A ten-sided cabin needs a flat stiffener inside its rim at four places: front and rear, left and right. One part should serve all four, turned half round for the rear.

Datum: the cabin's centre; x forward, z up.

- Cabin outline: corners at (1012, 0), (830, ±560) and (355, ±911). The rim's inner face lies 6 mm inside it, and the rib is welded there.
- Frame tubes fill the space up to x = 165 at top and bottom.
- Floor plate: its underside, at z = −843, lies over the bottom legs of the rear ribs.
- Welded between the left and right ribs: in front the hinge bars of door and step flap, just inside the rim; at the rear the electronics tray, 48 to 51 mm inside the outline.
- Gas spring, 250 N: M6 at (866, 360).
- Balance weight, 10 kg: M8 screws pass at (948, ±64) and (882, ±267).
- Two door locks, 1.5 kN each: M6 at (744, −579), (795, −541), (651, −663) and (599, −701).
- The cabin turns over, and the doorway must stay open.
- 48 a year.

The rib follows the rim as a C: down the front over four facets, with a short leg at top and bottom. The legs stop at x = 175, 10 mm short of the frame tubes.

The holes set the depth. The weight's screws lie deepest, 41 mm inside the outline, and a 60 mm band leaves about 20 mm of steel behind them. More depth wouldn't narrow the doorway, which lies between the left and right ribs, but it would add weight, and the rear ribs clear the floor plate by only 2 mm.

It's laser-cut from 6.35 mm S355. That gives the M6 screws one diameter of thread, so locks and spring need no nuts in a place that's hard to reach. The weld along the rim carries the lock forces into the skin, so the band doesn't have to span alone.

All holes are in every rib. Some stay empty, which is cheaper than keeping several parts.

CAD program (build123d, mm):

```python
"""Side rib, drawn flat about the cabin's centre: x forward, y up (the brief's z), thickness along z."""

import math
from build123d import *

SHEET_T = 3.04
PLATE_6 = 6.35
PLATE_10 = 9.53
CLEAR = {3: 3.4, 4: 4.5, 5: 5.5, 6: 6.6, 8: 9, 10: 11, 12: 13.5}
CORNERS = [(1012, 0), (830, 560), (355, 911)]  # x, z of the ten-sided outline
RIB_DEPTH, RIB_START = 60, 175
WEIGHT_DEPTHS = (16, 66)
WEIGHT_SCREWS = (0.12, 0.5)
DOOR_OPEN, FLAP_OPEN = 95.5, 81.5
DOOR_LIP = 150
LEAF_GAP = 9
LEAF_T = 4
DOOR_PIN, DOOR_STRUT_ANGLE = (477, 74), 30
STRUT_L = 510
LOCK_HOLES = [(-24, 0), (-88, 0)]
DOOR_STRIKE_AT = (105, 36)
FLAP_STRIKE_AT = (408, 19)


def at_angle(r, angle, at=(0, 0)):
    return at[0] + r * math.cos(math.radians(angle)), at[1] + r * math.sin(math.radians(angle))


def turned(point, angle):
    return at_angle(math.hypot(*point), math.degrees(math.atan2(point[1], point[0])) + angle)


def both_sides(points):
    """An outline from its half at +y."""
    return [*points, *[(x, -y) for x, y in points[::-1] if y]]


def all_round(points):
    """An outline from its first quarter, which runs from the x axis to the y axis."""
    return list(dict.fromkeys(both_sides([*points, *[(-x, y) for x, y in points[::-1]]])))


def sides(points):
    return list(zip(points, [*points[1:], points[0]]))


def between(a, b, share):
    return tuple(u + (v - u) * share for u, v in zip(a, b))


def inset(points, by):
    """The outline with its edges moved inward, all alike or each by its own amount."""
    hand = math.copysign(1, sum(a[0] * b[1] - b[0] * a[1] for a, b in sides(points)))
    lines = []
    for (a, b), move in zip(sides(points), by if isinstance(by, list) else [by] * len(points)):
        nx, ny = hand * (a[1] - b[1]) / math.dist(a, b), hand * (b[0] - a[0]) / math.dist(a, b)
        lines.append((nx, ny, nx * a[0] + ny * a[1] + move))
    return [((c * e - b * f) / (a * e - b * d), (a * f - c * d) / (a * e - b * d)) for (a, b, c), (d, e, f) in zip([lines[-1], *lines], lines)]


def outline(points, r=0, plane=Plane.XY):
    with BuildSketch(plane) as sketch:
        Polygon(*points, align=None)
        if r:
            fillet(sketch.vertices(), r)
    return sketch.sketch


def spots(points, z=0, frame=Location()):
    return [frame * Pos(x, y, z) for x, y in points]


def each(frames, places):
    return [frame * place for frame in frames for place in places]


def drill(places, d, depth=None, frame=Location()):
    """Holes in the piece at hand, depth to either side of each place; frame is where that piece stands."""
    with Locations(*[frame.inverse() * place if isinstance(place, Location) else Pos(*place) for place in places]):
        Cylinder(d / 2, 2 * (depth or 60), mode=Mode.SUBTRACT)


OUTLINE = all_round(CORNERS)  # from the nose over the roof
weight_screws = both_sides([between(*inset(OUTLINE, sum(WEIGHT_DEPTHS) / 2)[:2], share) for share in WEIGHT_SCREWS])
SUNK = SHEET_T + LEAF_T / 2
DOOR_AXIS = inset(OUTLINE, [SUNK, SUNK + PLATE_10, *[0] * 8])[1]
FLAP_AXIS = inset(OUTLINE, SUNK)[8]


def heading(a, b):
    return math.degrees(math.atan2(b[1] - a[1], b[0] - a[0]))


DOOR_ANGLE = heading(OUTLINE[1], OUTLINE[0]) + DOOR_OPEN
FLAP_ANGLE, FLAP_FACET = heading(OUTLINE[8], OUTLINE[9]) - FLAP_OPEN, math.dist(OUTLINE[8], OUTLINE[9])
DOOR_LINE = [turned((LEAF_GAP, SUNK), DOOR_ANGLE),
             *[turned((x - DOOR_AXIS[0], z - DOOR_AXIS[1]), DOOR_OPEN) for x, z in (OUTLINE[0], OUTLINE[9], between(OUTLINE[9], OUTLINE[8], DOOR_LIP / FLAP_FACET))]]
DOOR_STRUT_END = at_angle(-STRUT_L, DOOR_STRUT_ANGLE, (DOOR_AXIS[0] + DOOR_PIN[0], DOOR_AXIS[1] + DOOR_PIN[1]))
DOOR_STRIKE = Pos(*DOOR_LINE[2]) * Rot(0, 0, heading(*DOOR_LINE[2:])) * Pos(DOOR_STRIKE_AT[0], -DOOR_STRIKE_AT[1])
FLAP_STRIKE = Rot(0, 0, FLAP_ANGLE) * Pos(*FLAP_STRIKE_AT)
LOCKS = {"door": Pos(*DOOR_AXIS) * Rot(0, 0, -DOOR_OPEN) * DOOR_STRIKE, "flap": Pos(*FLAP_AXIS) * Rot(0, 0, FLAP_OPEN) * FLAP_STRIKE}

def half(depth):
    line = inset(OUTLINE, depth)
    return both_sides([(RIB_START, line[2][1]), line[2], line[1], (line[0][0], 0)])
with BuildPart() as part:
    extrude(outline([*half(2 * SHEET_T), *half(2 * SHEET_T + RIB_DEPTH)[::-1]]), PLATE_6)
    drill([DOOR_STRUT_END], 6)
    drill(weight_screws, CLEAR[8])
    drill(each(LOCKS.values(), spots(LOCK_HOLES)), 6)

result = part.part
```
